A palletizing robot stands on a steel pedestal. This part is the upright between its foot plate and its top plate.

Heights are from the floor, other sizes from the vertical centre line.
- Foot plate: upper face at 20 mm, with a 240 mm centre hole.
- Top plate: underside at 528 mm, 400 mm square, with a 240 mm centre hole. Four M16 threads go through it at ±160 / ±160 mm, and two 10 mm dowel holes at 165 / ±110 mm. All must stay clear of the part.
- Four 10 mm gussets, 160 mm high, stand on the foot plate against the middle of each side.
- Load in work: 3 kNm of tilt, with less than 0.1 mrad of lean. In a crash: 9 kNm of tilt and 4 kNm of twist, without lasting bend.
- Indoors. 400 a year.

Stiffness decides this part, so I want the widest closed section that the top plate allows. A 300 mm square hollow section has its faces at 150 mm. That leaves 10 mm to the edge of the dowel holes for the weld, and 13 mm from its rounded corners to the M16 threads. A 350 mm section would run its wall through the holes.

With an 8 mm wall, I = (300⁴ − 284⁴) / 12 = 1.33 × 10⁸ mm⁴. In work it leans 3×10⁶ × 508 / (210,000 × 1.33×10⁸) = 0.055 mrad. The crash gives 9×10⁶ / 886,000 = 10 MPa, far below yield.

S235 welds readily and is stocked in this section. The part is one saw cut at each end, 508 mm apart. The ends must be square, since the plates are welded straight onto them. The flat sides give the gussets a full seat. It needs no holes. Powder coating follows the welding.

The part in CadQuery (millimetres):

```python
"""Pedestal column."""

import cadquery as cq

MOUNT_Z = 550  # floor to the mounting face
PLATE_THICK = 20
COLUMN_WIDE = 300
COLUMN_WALL = 8
COLUMN_R = 16
TOP_THICK = 22

COLUMN_SPAN = (PLATE_THICK, MOUNT_Z - TOP_THICK)


def bar(wide, r):
    """A square bar with rounded corners, as long as the column."""
    a, b = COLUMN_SPAN
    return cq.Workplane("XY", origin=(0, 0, a)).rect(wide, wide).extrude(b - a).edges("|Z").fillet(r)


column = bar(COLUMN_WIDE, COLUMN_R).cut(bar(COLUMN_WIDE - 2 * COLUMN_WALL, COLUMN_R - COLUMN_WALL))

result = column
```
